A camera watches the weld through the laser head's own focus lens. The tube to be designed carries the camera, its filter and its objective above the mirror housing, and keeps fume out. Heights count from the housing's top.

1. Housing: M20 x 1 thread, 9 mm deep, over a 14 mm bore.
2. Filter: 12.7 mm across, 3 mm thick, lower face at 19 mm.
3. Objective: 12 mm long, on top of the filter, M14 x 1 thread on its upper 7 mm; it clamps the filter and goes in from above.
4. Camera: front face at 50 mm, C-mount thread (1 inch x 32) 6 mm deep, with a 3 mm lock ring under it.
5. Camera and plugs weigh 90 g and shake at up to 5 g.

We need 120 a year.

Everything here sits on one optical axis and screws together, so the tube is turned from 6061, threaded at both ends and anodised dark.

Filter and objective drop in from the top. An 18 mm bore lets them down, M14 x 1 takes the objective, and a step at 19 mm carries the filter. Below it an 11 mm bore leaves the filter a rim to rest on.

The C-mount thread is 9 mm long, half below the camera's face and half inside it. The camera can therefore be turned to set the focus, and the lock ring then holds it. This turns the picture too, and a full turn is 0.8 mm, so with the picture upright the focus could be 0.4 mm off. The picture is therefore set afterwards, at the foot: shim rings 20 x 28 under the shoulder, up to 1 mm in all, let the whole tube come tight at another angle, 18° for each 0.05 mm, and leave objective and camera as far apart as before. At the foot a 29 mm shoulder bears on the housing and closes the joint. Above it the tube is 26 mm across, with four shallow grooves round it. The load is small: 0.09 kg × 50 m/s² × 0.07 m is 0.3 N m.

CAD program (OpenSCAD, mm):

```openscad
// Camera tube.

$fn = 96;

housing_high = 49;

camera_tube = 26;
camera_neck_y = 93;
camera_low = 99;

// Objective: f 40, 41 below the sensor: sees 17 mm of the seam through the focus lens
thread = 14;
seat = 19;
filter = [12.7, 3];
objective_long = 12;

camera_mount = camera_low - housing_high;

long = camera_neck_y - housing_high;
d = camera_tube;
top = camera_mount + 4.5;
grooves = [for (z = [12, 17, 22, 29]) each [[d, z], [d - 1, z], [d - 1, z + 1.1], [d, z + 1.1]]];
cell = seat + filter[1] + objective_long;

// The point at a distance from a on the way to b
function toward(a, b, distance) = a + distance * (b - a) / norm(b - a);

// A body of revolution about z, through [diameter, z]; a third number chamfers that corner.
module turned(points) {
    n = len(points);
    half = [for (p = points) [p[0] / 2, p[1]]];
    rotate_extrude()
        polygon([
            for (i = [0 : n - 1])
                each len(points[i]) > 2
                    ? [toward(half[i], half[(i + n - 1) % n], points[i][2]),
                       toward(half[i], half[(i + 1) % n], points[i][2])]
                    : [half[i]]
        ]);
}

// M20 x 1 below, C-mount above, M14 x 1 inside
turned([
    [11, -8, 0.3], [20, -8, 0.7], [20, -2], [18.4, -2], [18.4, 0],
    [d + 3, 0, 0.4], [d + 3, 4], [d, 8],
    each grooves,
    [d, long, 0.3], [23.8, long], [23.8, long + 1.5], [25.4, long + 1.5],
    [25.4, top, 0.5], [18, top, 0.3], [18, cell],
    [thread, cell], [thread, seat + 5], [thread - 1, seat + 5], [thread - 1, seat], [11, seat]
]);
```
